At the rear of a toy tank, one pin holds each wall, pushed in by hand from outside. We need 40 a year.

Measured inward from the wall's outer face, the pin passes a 4.9 mm hole through 6 mm of wall, a 4.9 hole through a 2.6 mm tab, and then a 4.8 bore that runs on to the hull's middle at 21.5. Its twin comes from the other side.

A sprung tongue lies beside the bore. Its barb sits between 17.85 and 19.25 and reaches to 1.9 mm from the pin's axis. It slopes on the side the pin comes from, is square on the other, and can bend back 0.7. It must catch the pin at any angle of turn and let it go when pressed back.

The moving track passes 3.0 outside the wall, 1.9 at worst. Lifting the toy puts 12 N across the pin.

The spring action is in the tongue, so the pin can be solid and round, and it catches at any angle. I print it in PLA, standing on its head.

The shank is 4.6 across, for 0.3 of play in the wall. A 3.6 neck runs from 17.4 to 19.4, which takes in the whole barb. Behind it comes a 4.6 button, 1.7 long. The barb overlaps it by 2.3 − 1.9 = 0.4 mm. In a pull, the cone under the button first lifts the barb by 0.1, and the flat ledge then holds it by 0.3. The pin ends at 21.1, so it stops 0.8 short of its twin. The button's end is bevelled 0.6 to push the tongue aside.

In printing, the button overhangs the neck. A small cone under it leaves a ledge of only 0.3, which wide beads can carry. The head is 6.6 across and 1.5 thick, and so stays 1.5 clear of the track when the pin is fully home. The pin can slide out by 19.4 − 19.25 = 0.15 before the barb holds it, so at worst 1.9 − 1.5 − 0.15 = 0.25 is left. A head of 1.8 would miss by 0.05, and the track would rub on it. Across the shank's 16.6 mm², 12 N gives only 0.7 MPa.

The model, in FreeCAD:

```python
"""Hull pin. Solid; the rear panel's tongue drops in behind its button, at any angle.

Z = 0 is the head's outer face and Z runs inward; the wall's outer face lies under the head, at Z = 1.5.
"""

import FreeCAD as App
import Part
from FreeCAD import Vector

LEAD = 0.4  # chamfer round the head's outer face
PIN_D = 4.6
HEAD_BEVEL = 0.6  # at the button's end; it pushes the tongue aside
HULL_PIN_L = 19.4  # to the button at its end
HULL_PIN_NECK = (3.6, 2)  # diameter and length, behind the button
HULL_PIN_BUTTON = 1.7
HULL_PIN_ROOT = 0.2  # a cone under the button, which leaves a ledge of 0.3 to print
HULL_PIN_HEAD = (6.6, 1.5)  # diameter and thickness; the track clears it by 0.25 at worst


def top_edges(piece):
    return [e for e in piece.Edges if abs(e.CenterOfMass.z - piece.BoundBox.ZMax) < 0.01]


def bed_edges(piece):
    return [e for e in piece.Edges if abs(e.CenterOfMass.z - piece.BoundBox.ZMin) < 0.01]


(head_d, head_t), (neck_d, neck_l) = HULL_PIN_HEAD, HULL_PIN_NECK
button_z = head_t + HULL_PIN_L
pin = Part.makeCylinder(head_d / 2, head_t)
pin = pin.multiFuse([
    # shank and neck
    Part.makeCylinder(PIN_D / 2, HULL_PIN_L - neck_l, Vector(0, 0, head_t)),
    Part.makeCylinder(neck_d / 2, HULL_PIN_L, Vector(0, 0, head_t)),
    # button
    Part.makeCylinder(PIN_D / 2, HULL_PIN_BUTTON, Vector(0, 0, button_z)),
    Part.makeCone(neck_d / 2, neck_d / 2 + HULL_PIN_ROOT, HULL_PIN_ROOT, Vector(0, 0, button_z - HULL_PIN_ROOT)),
]).removeSplitter()
pin = pin.makeChamfer(LEAD, bed_edges(pin))
pin = pin.makeChamfer(HEAD_BEVEL, top_edges(pin))
pin = pin.cut(Part.makeCone(1.6, 0.7, 1))

result = pin
Part.show(result)
```
